- Far half (y≥0) of a soup jug's hollow handle; the near half meets it at y=0. x from jug axis, z from worktop.
- Jug: radius 74.5 at z=44, 79 at z=235; 3 mm lugs on y=0.
- Base under the jug: radius 75 at z=43.8, 73.2 at z=24; leads pass from the handle into it through an 18 mm wide opening above z=27.
- Five 2.9x16 screws enter from this side into the near half's 6 mm bosses, which reach y=3, at (x, z): (86, 222), (83, 55), (130, 175), (130, 97), (94, 45).
- Lid socket: 26x21, x=109, top z=234.8. Latch hook beside it: 22 wide, tip y=18.7, catching at z=232.1.
- Lid tongue: 8x12, x=132.5, down to z=212.5.
- Lead grommet: 29.6x5x3, x=92.9 to 95.9, z=219.
- Mains inlet: flange 24 wide, 31 high, x=139 to 142, centre z=50.
- Foot: 5 mm stem, x=108, z=3.5.
- 52 N carrying load; 50 N up from the hook; spills of 4 ml/s from above.
- 150,000 yearly.

Mains parts sit inside, so I use flame-retardant PP, injection moulded and pulled sideways, with 2.2 mm walls. The hand opening is 30 x 140 mm.

Screw heads sit in 6.2 mm wells and bear on 2.2 mm of web. The top boss fits closely and locates the halves; the other four have more play.

The top opening ends at y=16.7, so the hook catches by 2 mm. Water that enters there lands in a sump, whose floor falls 15° from both ends to a gutter. The gutter widens outward and leaves through the flank. The leads cross the sump's wall well above it.

Another baffle slopes 19° over the inlet's tabs, and a hood shades the inlet's face. A rebate takes the near half's lip round the window, down the back and along the baffles, so the seam is no straight gap there.

The model, in FreeCAD:

```python
"""Handle cover."""

import math

import FreeCAD as App
import Part
from FreeCAD import Vector

WALL = 2.2
DRAFT = 0.55  # ribs and bosses
CLEAR = 3.2
BOSS_D = 6.2
WELL_D = 6.2
JUG_Z = 44
RIM_Z = 235
JUG_FOOT_R = 74.5
RIM_R = 79
LUGS, LUG_T, LUG_R = [(86, 222), (83, 55)], 3, 6.5  # x, z
LUG_SLOT = 2.4  # the lower lug slides on its boss as the hot jug grows
BASE_R = 75
FOOT_H = 3.5
FOOT_STEM = 5
BASE_WAIST_R, BASE_HEEL_R = 73.2, 68.5
HALF_W, HANDLE_TOP, REAR_X = 24, 234.8, 143
HANDLE_EDGE = [(0, REAR_X, 19, 16, 6), (11, 142.5, 19.3, 16, 6), (21, 137.5, 23, 16, 6)]
HANDLE_BAND = [HANDLE_EDGE[-1], (23, 134.5, 32, 16, 10), (HALF_W, 131, 43, 16, 15)]
WINDOW_X, WINDOW_Z, WINDOW_W, WINDOW_H, WINDOW_BLEND = 102, 140, 30, 140, 10.5
POST_X, POST_W, POST_HALF = 108, 26, 9
LINE_X = 130.5
LINE_LOW = 44.5
LINE_HIGH = 228
LINE_W = 0.6
LINE_DEPTH = 0.3
HANDLE_SCREWS = [*LUGS, (130, 175), (130, 97), (94, 45)]  # x, z; driven from the far side
BOSS_Y, HANDLE_HEAD_Y = 3, 5.2
INLET_X, INLET_Z, INLET_CUT, INLET_FLANGE, INLET_PANEL = 139, 50, (27.5, 20), (31, 24), 2  # IEC 60320 C14
HOOD_X, HOOD_Z, HOOD_H, HOOD_HALF, HOOD_FALL = 144.9, 66, 6, 14, 1.5  # its gutter falls to both sides of the inlet, over a drip edge
LAP_T, LAP_H, LAP_PLAY, REAR_LAP = 1, 2.5, 0.2, (68.5, 232)  # the halves overlap where the hand grips and where spills run
COUPLER_X, COUPLER_L, SOCKET_HALF, PLUG_HALF, SHELF_Z = 109, 26, 10.5, 7.5, 225
TONGUE_X = 132.5
TONGUE_L = 8
TONGUE_W = 12
BRACE_X = 125  # stiffens the handle's top between socket and tongue
BAFFLE_T, BAFFLE_END_X, SUMP_X = 1.8, REAR_X - 1.8, 95.6
GUTTER_X, GUTTER_Z, GUTTER_W, GUTTER_H, GUTTER_FALL = 124, 204.5, 4, 2.5, 3  # from the sump's lowest line out through the far flank
BAFFLES = [  # x, z along their wet faces
    [(92.4, 233.5), (SUMP_X, SHELF_Z - 0.8), (SUMP_X, 216.5), (WINDOW_X, 211)],  # the sump's wall, down onto the window's arch
    [(111, 208), (GUTTER_X, GUTTER_Z), (BAFFLE_END_X, 209)],  # its floor, from the arch to the back
    [(108, 63.5), (BAFFLE_END_X, 75)],  # the roof, whose eave drips into the post
]
LEAD_SLOT_Z = 219
LEAD_SLOT_HALF = 14.4
LEAD_SLOT_H = 3.8
BUTTON_BACK = 14
HOOK_W = 22
HOOK_T = 2.5
HOOK_CATCH = 2.2
HOOK_Z = 232.1


def jug_r(z):
    return JUG_FOOT_R + (RIM_R - JUG_FOOT_R) * (z - JUG_Z) / (RIM_Z - JUG_Z)


def outline(points, y):
    """A closed (x, z) outline at the depth y."""
    return Part.makePolygon([Vector(x, y, z) for x, z in [*points, points[0]]])


def peg(x, z, d, tip, root, draft=0):
    """A round along y, d across at its tip and widening by the draft toward its root."""
    root_r = d / 2 + abs(root - tip) * math.tan(math.radians(draft))
    profile = Part.makePolygon([
        Vector(x, tip, z),
        Vector(x + d / 2, tip, z),
        Vector(x + root_r, root, z),
        Vector(x, root, z),
        Vector(x, tip, z),
    ])
    return Part.Face(profile).revolve(Vector(x, 0, z), Vector(0, 1, 0), 360)


def rib(x, z, length, width, tip, root, draft=DRAFT):
    """A plate along y, length x width at its tip and widening by the draft toward its root."""
    grow = 2 * abs(root - tip) * math.tan(math.radians(draft))

    def section(y, length, width):
        a, b = length / 2, width / 2
        return outline([(x - a, z - b), (x + a, z - b), (x + a, z + b), (x - a, z + b)], y)

    return Part.makeLoft([section(tip, length, width), section(root, length + grow, width + grow)], True, True)


def flare(near, far, depth):
    """An (x, z) outline on the parting, joined by straight walls to another at the depth."""
    return Part.makeLoft([outline(near, 0), outline(far, depth)], True, True)


def window_slot(y, length, width):
    """The window's outline at the depth y, round at its top and bottom."""
    r, half = width / 2, (length - width) / 2

    def point(x, z):
        return Vector(WINDOW_X + x, y, WINDOW_Z + z)

    return Part.Wire([
        Part.LineSegment(point(r, -half), point(r, half)).toShape(),
        Part.Arc(point(r, half), point(0, length / 2), point(-r, half)).toShape(),
        Part.LineSegment(point(-r, half), point(-r, -half)).toShape(),
        Part.Arc(point(-r, -half), point(0, -length / 2), point(r, -half)).toShape(),
    ])


def handle_section(y, rear, low, high, wide, inset):
    y *= 1 - inset / HALF_W
    rear, low, top = rear - inset, low + inset, HANDLE_TOP - inset - y * math.tan(math.radians(1))
    # the corner's arc runs into the rear without a kink
    turn = math.atan2(wide, high - 1)
    r = (high - 1) / math.sin(2 * turn)
    middle = Vector(rear - r * (1 - math.cos(turn)), y, low + high - r * math.sin(turn))
    corners = [
        Vector(rear, y, low + high),
        Vector(rear, y, top),
        Vector(60, y, top),
        Vector(60, y, low - 1),
        Vector(rear - wide, y, low + 1),
    ]
    arc = Part.Arc(corners[-1], middle, corners[0]).toShape()
    return Part.Wire([*Part.makePolygon(corners).Edges, arc])


def handle_form(inset):
    """The far half of the handle as a solid, or with its wall as the inset, the room inside."""
    tip = POST_HALF - inset
    post = rib(POST_X, FOOT_H + 14, POST_W - 0.3 - 2 * inset, 27.7 - 2 * inset, tip, 0, 0.95)
    uprights = [
        e
        for e in post.Edges
        if all(abs(v.Y - tip) < 1e-5 for v in e.Vertexes) and abs(e.Vertexes[0].X - e.Vertexes[-1].X) < 1e-5
    ]
    post = post.makeFillet(4.5 - inset, uprights)
    edge = Part.makeLoft([handle_section(*row, inset) for row in HANDLE_EDGE], True, True)
    band = Part.makeLoft([handle_section(*row, inset) for row in HANDLE_BAND], True, False, False, 8)
    length, width = WINDOW_H + 2 * inset, WINDOW_W + 2 * inset
    grow = 2 * (HALF_W + 1) * math.tan(math.radians(2))
    window = Part.makeLoft(
        [window_slot(0, length, width), window_slot(HALF_W + 1, length + grow, width + grow)], True, True
    )
    form = edge.fuse(band).cut(window)
    flank = max(form.Faces, key=lambda f: f.CenterOfMass.y)
    rim = [w for w in flank.Wires if not w.isSame(flank.OuterWire)][0].Edges
    return form.makeFillet(WINDOW_BLEND - inset, rim).fuse(post)


def handle_openings():
    """What is open toward the parting: for the socket and the hook, the lid's tongue, the inlet, the foot, and the post's drain."""
    socket, hook, ledge, side = COUPLER_L / 2 + 0.2, HOOK_W / 2 + 1, BUTTON_BACK + HOOK_T + 0.2, SOCKET_HALF + 0.2
    edge = [(socket + 0.15, 0), (socket, side), (hook + 0.1, side), (hook, ledge)]
    points = [Vector(COUPLER_X + x, y, HOOK_Z - 0.5) for x, y in [*edge, *[(-x, y) for x, y in edge[::-1]]]]
    coupler = Part.Face(Part.makePolygon([*points, points[0]])).extrude(Vector(0, 0, RIM_Z - HOOK_Z + 0.5))
    return [
        coupler,
        rib(TONGUE_X, HANDLE_TOP - 1.5, TONGUE_L + 2, 4, TONGUE_W / 2 + 0.15, 0),
        rib(INLET_X - 2, INLET_Z, 6, INLET_CUT[0], INLET_CUT[1] / 2, 0),
        *[
            Part.makeCylinder(d / 2, WALL + 1, Vector(x, 0, FOOT_H - 0.5))
            for x, d in ((POST_X, FOOT_STEM), (POST_X - 8.5, 3))
        ],
    ]


def side_panel(inset):
    rear, low, high = LINE_X - inset, LINE_LOW + inset, LINE_HIGH - inset
    face = Part.Face(outline([(60, low - 2), (rear, low), (rear, high), (60, high)], HALF_W + 1))
    panel = face.extrude(Vector(0, -(1 + LINE_DEPTH), 0))
    for z, r in ((low, 15 - inset), (high, 10 - inset)):
        corner = [
            e for e in panel.Edges if all(abs(v.X - rear) < 1e-5 and abs(v.Z - z) < 1e-5 for v in e.Vertexes)
        ]
        panel = panel.makeFillet(r, corner)
    return panel


def baffle_section(path, thick, grow):
    """A strip behind a baffle's wet face, grown all round."""
    points = [Vector(x, z, 0) for x, z in path]
    steps = [(b - a).normalize() for a, b in zip(points, points[1:])]
    points[0] = points[0] - steps[0] * grow
    points[-1] = points[-1] + steps[-1] * grow
    wet, back = [], []
    for point, a, b in zip(points, [steps[0], *steps], [*steps, steps[-1]]):
        mitre = (a + b) * (1 / (1 + a.dot(b)))
        behind = Vector(mitre.y, -mitre.x, 0)
        wet.append(point - behind * grow)
        back.append(point + behind * (thick + grow))
    return [(p.x, p.y) for p in [*wet, *back[::-1]]]


def lead_slot(side):
    return rib(SUMP_X - BAFFLE_T / 2, LEAD_SLOT_Z, BAFFLE_T + 1, LEAD_SLOT_H, side * LEAD_SLOT_HALF, -side * (LAP_H + 1))


def gutter():
    """It begins under the near half's lip, so what seeps into the lap also runs outward."""
    return rib(GUTTER_X, GUTTER_Z + 0.1, GUTTER_W, GUTTER_H, LAP_H, HALF_W + 1, GUTTER_FALL)


def hood_section(fall, lift):
    """A gutter on top, and a drip edge with a throat behind it underneath."""
    root, out, top, low = REAR_X - 3.5, HOOD_X - lift / 2, HOOD_Z + HOOD_H - fall, HOOD_Z + lift
    return [
        (root, low + 1.3),
        (HOOD_X - 1.5, low + 1.3),
        (HOOD_X - 0.7, low),
        (out, low),
        (out, top),
        (HOOD_X - 0.7, top),
        (HOOD_X - 1.2, top - 1.5),
        (root, top - 1.5),
    ]


def seam_lap(play):
    """The near half's lip across the seam, on the baffles, round the window and down the back; with play, its rebate in the far half."""
    depth = LAP_H + play

    def window(inset):
        slot = window_slot(0, WINDOW_H + 2 * inset, WINDOW_W + 2 * inset)
        return Part.Face(slot).extrude(Vector(0, depth, 0))

    lap = window(WALL + play)
    for path in BAFFLES:
        strip = baffle_section(path, (BAFFLE_T - LAP_PLAY) / 2, play)
        lap = lap.fuse(Part.Face(outline(strip, 0)).extrude(Vector(0, depth, 0)))
    back = Part.makeBox(
        LAP_T + 2 * play,
        depth,
        REAR_LAP[1] - REAR_LAP[0] + 2 * play,
        Vector(REAR_X - WALL - play, 0, REAR_LAP[0] - play),
    )
    return lap.cut(window(WALL - LAP_T - play)).fuse(back)


def inlet_seat():
    return rib(INLET_X + 5, INLET_Z, 10, INLET_FLANGE[0] + 0.4, 0, HALF_W)


def handle_ribs():
    def front(z):
        def corner(y, lean):
            return Vector(jug_r(z) + 1.2 + lean * (0.8 + y * math.tan(math.radians(DRAFT))), y, z)

        return Part.makePolygon([corner(0, -1), corner(0, 1), corner(HALF_W, 1), corner(HALF_W, -1), corner(0, -1)])

    ribs = Part.makeLoft([front(JUG_Z + 0.2), front(RIM_Z)], True, True)  # the wall along the jug
    for path in BAFFLES:
        grow = HALF_W * math.tan(math.radians(DRAFT))
        ribs = ribs.fuse(flare(baffle_section(path, BAFFLE_T, 0), baffle_section(path, BAFFLE_T, grow), HALF_W))
    # the shelf under socket and hook, open to the sump at its rear
    ribs = ribs.fuse(rib(COUPLER_X, SHELF_Z - 0.8, COUPLER_L + 2, 1.4, PLUG_HALF, HALF_W))
    for x in (-7, 0, 7):  # gussets under the hook's ledge
        ribs = ribs.fuse(rib(COUPLER_X + x, SHELF_Z + 4, 1.2, 9, BUTTON_BACK + HOOK_T + HOOK_CATCH + 0.5, HALF_W))
    ribs = ribs.fuse(rib(BRACE_X, HANDLE_TOP - 4, 1.4, 5, 0, HALF_W))
    # the inlet's panel
    return ribs.fuse(rib(INLET_X + 1, INLET_Z, 2 * (INLET_PANEL + 1), INLET_FLANGE[0] + 4, 0, HALF_W))


def handle_shell():
    """The far half without its screw bosses; the near half mirrors it."""
    shell = (
        handle_form(0)
        .fuse(flare(hood_section(0, 0), hood_section(HOOD_FALL, 0.3), HOOD_HALF))
        .cut(handle_form(WALL).cut(handle_ribs()))
        .cut(jug_room())
    )
    for x, z in LUGS:
        shell = shell.cut(rib(x - 3, z, 16, 2 * LUG_R + LUG_SLOT + 0.4, LUG_T / 2 + 0.15, -1, 0))
    for opening in [side_panel(0).cut(side_panel(LINE_W)), inlet_seat(), *handle_openings()]:
        shell = shell.cut(opening)
    return shell


def jug_room():
    """Jug and base with a little play, where the handle meets them."""
    play = 0.25
    corners = [
        Vector(BASE_R + play, 0, JUG_Z),
        Vector(JUG_FOOT_R + 0.2, 0, JUG_Z),
        Vector(jug_r(RIM_Z + 1) + 0.2, 0, RIM_Z + 1),
        Vector(0, 0, RIM_Z + 1),
        Vector(0, 0, FOOT_H - play),
        Vector(BASE_HEEL_R + 0.7 * play, 0, FOOT_H - play),
    ]
    waist = Part.Arc(corners[-1], Vector(BASE_WAIST_R + play, 0, 24), corners[0]).toShape()
    profile = Part.Wire([*Part.makePolygon(corners).Edges, waist])
    return Part.Face(profile).revolve(Vector(0, 0, 0), Vector(0, 0, 1), 360)


# the gutter's bed
bed = rib(GUTTER_X, GUTTER_Z - 1.4, GUTTER_W + 2.4, 1.6, 0, HALF_W, GUTTER_FALL).common(handle_form(WALL / 2))
cover = handle_shell().fuse(bed).cut(seam_lap(LAP_PLAY)).cut(lead_slot(1)).cut(gutter())
for x, z in LUGS:  # ties to the wall along the jug
    cover = cover.fuse(rib(x - 4.5, z, 4, 5.4, LUG_T / 2 + 0.15, HALF_W - 2))
for x, z in HANDLE_SCREWS:
    play = 0.1 if (x, z) == LUGS[0] else 1.2  # the top boss locates the halves
    cover = (
        cover.fuse(peg(x, z, WELL_D + 3.4, LUG_T / 2 + 0.15, HALF_W - 1, DRAFT))
        .cut(peg(x, z, BOSS_D + play, 0, BOSS_Y))
        .cut(peg(x, z, CLEAR + 0.4, 0, HALF_W))
        .cut(peg(x, z, WELL_D, HANDLE_HEAD_Y, HALF_W + 1, DRAFT))
    )

result = cover.removeSplitter()
Part.show(result)
```
